- Gives a small toy robot its grip on paper; one on each of two driven wheels.
- Datum: the middle plane of the wheel and its axis, which runs 7.0 mm above the paper.
- Hub: nylon rim, 10.4 mm in diameter and 3.0 mm wide, with a rib in the middle, 11.4 mm in diameter and 1.2 mm wide.
- Rolling diameter once fitted: 14.0 to 14.4 mm.
- The wheel turns in a chassis pocket 3.7 mm wide and 15.2 mm long.
- Normal load 0.2 N, with about 0.4 N·mm of drive in a tight turn. A child may press 15 N on it and push the toy along.
- It must go on by hand in assembly, and must not creep off sideways.
- 400,000 a year, used indoors on paper.

With only 0.2 N on the wheel, grip has to come from the material. Natural rubber at a friction of about 0.7 passes 0.7 x 0.2 x 7 = 1 N·mm, against the 0.4 needed. The ring is compression moulded and stripped off its core.

It holds by its own stretch, with no glue. The bore is 10.0 mm for the 10.4 mm rim, 4% tight, and a groove of 11.0 mm takes the 11.4 mm rib. The rib stops the tyre from walking off when the toy turns.

Outside it is moulded to 14.0 mm. Stretching adds at most 0.3 mm, within the range asked. That leaves 2.0 mm of rubber on the rim and 1.5 mm over the rib.

The ring is 2.9 mm wide, just inside the rim's edges. The flat tread is only 2.0 mm, with sloped shoulders beside it.

The model, in CadQuery:

```python
"""Tyre."""

import cadquery as cq

WHEEL_D = 14.0
WHEEL_W = 3.2
HUB_D, HUB_RIB_D, HUB_RIB_W, TREAD_W, TYRE_TIGHT = 10.4, 11.4, 1.2, 2.0, 0.4  # the tyre is stretched on

w, r, rib_w = WHEEL_W / 2 - 0.15, (HUB_D - TYRE_TIGHT) / 2, HUB_RIB_W / 2
face = [((HUB_RIB_D - TYRE_TIGHT) / 2, rib_w), (r, rib_w), (r, w), (WHEEL_D / 2 - 0.7, w), (WHEEL_D / 2, TREAD_W / 2)]
tyre = (
    cq.Workplane("XZ")
    .polyline([(x, -z) for x, z in face] + face[::-1])
    .close()
    .revolve(360, (0, 0, 0), (0, 1, 0))
)

result = tyre
```
